A size 6 hydraulic valve needs 20,000 bodies a year to carry 60 L/min between a subplate and a 12 mm spool, at 315 bar on P, A and B and 160 bar on T. From the bore's middle, x toward the solenoid and z across, the subplate lies 23.5 mm below, with 7.5 mm ports P (0, −10.4), A (8.8, 0), T (0, 10.4) and B (−8.7, 0), 1.8 mm O-rings, and M5 × 50 screws at (21.5, ±15.5) and (−19, ±16.25). The spool moves ±1.5 mm, with 7.5 mm lands centred at ±9.5 mm and guides out to ±28 mm; cover and solenoid, at x −32 and 32, have 18.9 mm spigots, 3 and 4.5 mm long, and four M4 screws each on a 28 mm square, a 20 × 2 mm O-ring seals the cover, and nameplate pins stand on top at (1.25, ±18).

Five oil chambers must surround one close bore. Drilled from solid, they would need undercuts inside the 12 mm bore and plugged cross-drillings, so the body is sand cast in GJL-300 iron round one core, then milled and honed.

The chambers run T, B, P, A, T. A and B are cored 5 mm wide and cut to 7.5 mm: 1.25 mm of stock on each side takes up core shift. Each edge opens 1.5 mm, and π × 12 × 1.5 = 57 mm² exceeds the 44 mm² port.

A 7 mm bridge over the bore joins the tank chambers. Vents of 2 mm link both end pockets to them, or trapped oil would block the spool. Port recesses 1.4 mm deep squeeze the O-rings by 22%. Screw counterbores 5 mm deep leave 8 mm of each M5 screw for the subplate. The solenoid's M4 threads run out into the bolt holes and need sealant.

CAD program (CadQuery, mm):

```python
"""Body."""

import math

import cadquery as cq

EDGE = 0.3  # chamfer at both mouths of the bolt holes
POINT = 0.182  # length of a 140 degree drill point, in diameters
BODY_L, BODY_H, BODY_W, BODY_EDGE = 64, 47, 44, 0.5
PANEL_L, PANEL_W, PANEL_R, PANEL_DEEP, PANEL_Y, PANEL_DRAFT = 40, 10, 2, 1, -14.5, 15
PORTS = {"P": (0, -10.4), "A": (8.8, 0), "T": (0, 10.4), "B": (-8.7, 0)}
BOLTS = [(21.5, 15.5), (-19, 16.25), (-19, -16.25), (21.5, -15.5)]
PORT_D, BOLT_D = 7.5, 5.3
PORT_SEAT_D = 12.5
PORT_SEAT_DEEP = 1.4
PORT_DEEP, BOLT_SINK_D, BOLT_SINK_DEEP = 12.5, 9.5, 5  # for M5 x 50 screws
BORE, BORE_EDGE = 12, 0.4
CHAMBER_D, CHAMBER_W, CHAMBER_PITCH = 18, 5, 9.5  # cored rings T, B, P, A, T
GALLERY_W, GALLERY_Y, BRANCH_Y, BRIDGE_Y, BRIDGE_D, CORE_R = 8, -14, -13.5, 16, 7, 2
METER_D, METER_W = 15, 7.5  # cut edges of chambers A and B, with 1.25 of stock for a shifted core
POCKET_D, POCKET_DEEP, POCKET_MOUTH_D, POCKET_MOUTH_L = 19, 6, 20, 0.87  # 30 degree lead-in
END_SEAT_D = 24.2
END_SEAT_DEEP = 1.5
VENT_D, VENT_Y = 2, 8.3  # from each end pocket to tank
SCREW_PITCH = 28
SCREW_D = 4
TAP_DRILL, TAP_DRILL_DEEP, TAP_DEEP = 3.3, 9.4, 8.3  # at the solenoid end they run out into the bolt holes
END = BODY_L / 2
TANK_X = 2 * CHAMBER_PITCH
PLATE_X = (BOLTS[0][0] + BOLTS[1][0]) / 2
RIVET_PITCH = 36
RIVET_DEEP = 5
RIVET_D = 2
RIVETS = [(PLATE_X, way * RIVET_PITCH / 2) for way in (1, -1)]


def turned(places, *points):
    """A half section turned about the normal at each place."""
    tool = cq.Workplane("XZ").polyline(points).close().revolve(360, (0, 0, 0), (0, 1, 0)).val()
    return places.eachpoint(lambda loc: tool.moved(loc), True)


def drilled(places, d, depth):
    """Blind holes down from the workplane, ending in the drill's point."""
    return turned(places, (0, 0), (d / 2, 0), (d / 2, -depth), (0, -depth - POINT * d))


def lead_in(places, d, mouth_d, depth):
    """Cones from the mouth's diameter down to the hole's."""
    return turned(places, (0, 0), (mouth_d / 2, 0), (d / 2, -depth), (0, -depth))


def galleries():
    """The cored oil ways of the body."""
    legs = {-TANK_X: [(BRIDGE_Y, 0)], -CHAMBER_PITCH: [(GALLERY_Y, 0)], 0: [(GALLERY_Y, PORTS["P"][1])],
            CHAMBER_PITCH: [(GALLERY_Y, 0)], TANK_X: [(BRIDGE_Y, 0), (GALLERY_Y, 0)]}
    bend = PORTS["T"][1]

    # tank bridge over the bore
    core = cq.Workplane("YZ", origin=(-TANK_X, BRIDGE_Y, 0)).circle(BRIDGE_D / 2).extrude(2 * TANK_X)

    for x, ends in legs.items():  # each ring with the leg to its port or to the bridge
        start = (x - CHAMBER_W / 2, 0, 0)
        width = GALLERY_W + 2 * CORE_R
        outline = cq.Workplane("YZ", origin=start).circle(CHAMBER_D / 2 + CORE_R).extrude(-1)
        for y, z in ends:
            outline = outline.union(
                cq.Workplane("YZ", origin=start)
                .center(y / 2, z / 2)
                .slot2D(math.hypot(y, z) + width, width, math.degrees(math.atan2(z, y)))
                .extrude(-1)
            )
        chamber = (
            outline.faces(">X").wires().toPending()
            .offset2D(-CORE_R)
            .extrude(CHAMBER_W, combine=False)
            .faces("|X").edges().fillet(CORE_R)
        )
        core = core.union(chamber)

    # round port A to port T
    half = CHAMBER_W / 2
    turn_x, turn_z = TANK_X - CHAMBER_PITCH, bend - CHAMBER_PITCH
    branch = (
        cq.Workplane("XZ", origin=(0, BRANCH_Y + GALLERY_W / 2, 0))
        .moveTo(-PORT_D / 4, bend + half)
        .lineTo(turn_x, bend + half)
        .tangentArcPoint((TANK_X + half, turn_z), relative=False)
        .lineTo(TANK_X + half, 0)
        .tangentArcPoint((TANK_X - half, 0), relative=False)
        .lineTo(TANK_X - half, turn_z)
        .tangentArcPoint((turn_x, bend - half), relative=False)
        .lineTo(-PORT_D / 4, bend - half)
        .tangentArcPoint((-PORT_D / 4, bend + half), relative=False)
        .close()
        .extrude(GALLERY_W)
        .faces("|Y").edges().fillet(CORE_R)
    )
    return core.union(branch)


def panels():
    """The sunk panel in each cast side."""
    return (
        cq.Workplane("XY", origin=(0, PANEL_Y, -BODY_W / 2))
        .placeSketch(cq.Sketch().rect(PANEL_L, PANEL_W).vertices().fillet(PANEL_R))
        .extrude(PANEL_DEEP, taper=PANEL_DRAFT)
        .mirror("XY", union=True)
    )


def on_face(places):
    """Places on the mounting face, z pointing out of it."""
    return cq.Workplane("XZ", origin=(0, -BODY_H / 2, 0)).pushPoints(list(places))


def on_top(places):
    return cq.Workplane("ZX", origin=(0, BODY_H / 2, 0)).pushPoints([(z, x) for x, z in places])


body = cq.Workplane("XY").box(BODY_L, BODY_H, BODY_W).edges().chamfer(BODY_EDGE)
body = body.cut(panels()).cut(galleries())
body = body.cut(cq.Workplane("YZ", origin=(-END, 0, 0)).circle(BORE / 2).extrude(BODY_L))
for x in (-CHAMBER_PITCH, CHAMBER_PITCH):
    body = body.cut(cq.Workplane("YZ", origin=(x - METER_W / 2, 0, 0)).circle(METER_D / 2).extrude(METER_W))

for way in (1, -1):
    end = cq.Plane(origin=(way * END, 0, 0), xDir=(0, 1, 0), normal=(way, 0, 0))
    body = body.cut(cq.Workplane(end).circle(POCKET_D / 2).extrude(-POCKET_DEEP))
    if way > 0:  # lead-in for the spigot's seal
        body = body.cut(lead_in(cq.Workplane(end), POCKET_D, POCKET_MOUTH_D, POCKET_MOUTH_L))
    else:
        body = body.cut(cq.Workplane(end).circle(END_SEAT_D / 2).extrude(-END_SEAT_DEEP))
    # lead-in for the spool
    pocket_floor = cq.Workplane(end).workplane(offset=-POCKET_DEEP)
    body = body.cut(lead_in(pocket_floor, BORE, BORE + 2 * BORE_EDGE, BORE_EDGE))
    body = body.cut(cq.Workplane(end).pushPoints([(VENT_Y, 0)]).circle(VENT_D / 2).extrude(-(END - TANK_X)))
    screws = cq.Workplane(end).rarray(SCREW_PITCH, SCREW_PITCH, 2, 2)
    body = body.cut(drilled(screws, TAP_DRILL, TAP_DRILL_DEEP))
    body = body.cut(screws.circle(SCREW_D / 2).extrude(-TAP_DEEP))

body = body.cut(drilled(on_face(PORTS.values()), PORT_D, PORT_DEEP))
body = body.cut(on_face(PORTS.values()).circle(PORT_SEAT_D / 2).extrude(-PORT_SEAT_DEEP))
body = (
    body.copyWorkplane(cq.Workplane("ZX", origin=(0, BODY_H / 2, 0)))
    .pushPoints([(z, x) for x, z in BOLTS])
    .cboreHole(BOLT_D, BOLT_SINK_D, BOLT_SINK_DEEP)
)
for mouths, d in ((on_top(BOLTS), BOLT_SINK_D), (on_face(BOLTS), BOLT_D)):
    body = body.cut(lead_in(mouths, d, d + 2 * EDGE, EDGE))
body = body.cut(drilled(on_top(RIVETS), RIVET_D, RIVET_DEEP))

result = body
```
